- Ties an encoder's body to a motor's rear shield: it must stop the body turning, yet let it follow the shaft.
- Datum: shaft axis; angles from +x.
- Shield side: two M3 screws at radius 26.2, at 135 and 315°.
- Encoder side: two feet of 5.5 mm with M2.5 screws at radius 15.5, at 45 and 225°, on the same level.
- The shaft, 9 mm thick, turns through the middle at 2000 rpm.
- Run-out up to 0.03 mm; it may load the encoder's small bearings with 5 N at most. Slight end float too.
- For setting, the body must turn by 10° each way about the axis before the M3 screws are tightened.
- Room: 64 mm diameter.
- 20,000 a year.

Stiff in rotation and soft in every other direction: a flat spring with slender beams does both. Hard 301 strip, 0.3 mm thick, keeps its spring through millions of turns, and a two-station die cuts it complete.

The leaf is a square of 31.8 mm. A slit inside each side leaves a beam 0.8 mm wide. Two opposite beams carry the ears for the shield, and the other two carry the encoder's feet. Torque pulls the beams along their length, where they are stiff. Run-out bends them.

Two beams with 21 mm free give 2 × 192 × E × I / L³, about 100 N/mm, with I = 0.3 × 0.8³ / 12. So 0.03 mm of run-out costs 3 N of the 5 allowed. End float bends them the thin way, which is softer still.

The ears have arc slots 3.2 mm wide, 12° each way, for the setting. The 14 mm bore clears the shaft by 2.5 mm.

CAD program (OpenSCAD, mm):

```openscad
// Encoder leaf. The stator coupling. Slits leave a slender beam on each side of a square: two carry the ears on the shield, two the encoder's feet.
// The beams bend for run-out and end float, and take the torque along their length. The ears' arc slots trim the commutation zero.

$fn = 96;

CLEAR = 2.9;  // M2.5
POST_R = 26.2;
ENCODER_ANGLES = [135, 315];
LEAF_T = 0.3;
LEAF_BORE = 14;
LEAF_SCREW_R = 15.5;
LEAF_FOOT_D = 5.5;
LEAF_BEAM_W = 0.8;
LEAF_SLIT_W = 3.3;
LEAF_HORN_W = 3;
LEAF_STEM_W = 5;
LEAF_EAR_W = 7.2;
LEAF_SLOT_W = 3.2;
LEAF_ADJUST = 12;  // degrees each way

function polar(radius, angle) = radius * [cos(angle), sin(angle)];

LEAF_SCREWS = [for (angle = ENCODER_ANGLES) polar(LEAF_SCREW_R, angle + 90)];

ear = ENCODER_ANGLES[0];
side = 2 * LEAF_SCREW_R + LEAF_BEAM_W;
slit_to = LEAF_SCREW_R - LEAF_BEAM_W / 2;

// Wide edge on the y axis, narrowing towards -x
module slit() {
    half = slit_to - norm([LEAF_HORN_W, LEAF_HORN_W]) / 2;
    offset(r = 0.4) offset(delta = -0.4)
        polygon([
            [0, -half],
            [0, half],
            [-LEAF_SLIT_W, half - LEAF_SLIT_W],
            [-LEAF_SLIT_W, LEAF_SLIT_W - half]
        ]);
}

// Round-ended slot along the post circle, centred on angle
module slot_arc(angle, width) {
    from = angle - LEAF_ADJUST;
    to = angle + LEAF_ADJUST;
    r = width / 2;
    polygon(concat(
        [for (a = [from : 1 : to]) polar(POST_R + r, a)],
        [for (a = [5 : 5 : 175]) polar(POST_R, to) + polar(r, to + a)],
        [for (a = [to : -1 : from]) polar(POST_R - r, a)],
        [for (a = [5 : 5 : 175]) polar(POST_R, from) + polar(r, from + 180 + a)]
    ));
}

module leaf() {
    linear_extrude(LEAF_T)
        difference() {
            union() {
                difference() {
                    rotate(ear)
                        offset(r = 3) offset(delta = -3)
                            square(side, center = true);
                    for (i = [0 : 3])
                        rotate(ear + 90 * i) translate([slit_to, 0]) slit();
                }
                for (p = LEAF_SCREWS)
                    translate(p) circle(d = LEAF_FOOT_D);
                for (angle = ENCODER_ANGLES) {
                    rotate(angle)
                        translate([(LEAF_SCREW_R + POST_R) / 2, 0])
                            square([POST_R - LEAF_SCREW_R, LEAF_STEM_W], center = true);
                    slot_arc(angle, LEAF_EAR_W);
                }
            }
            for (angle = ENCODER_ANGLES)
                slot_arc(angle, LEAF_SLOT_W);
            circle(d = LEAF_BORE);
            for (p = LEAF_SCREWS)
                translate(p) circle(d = CLEAR);
        }
}

leaf();
```
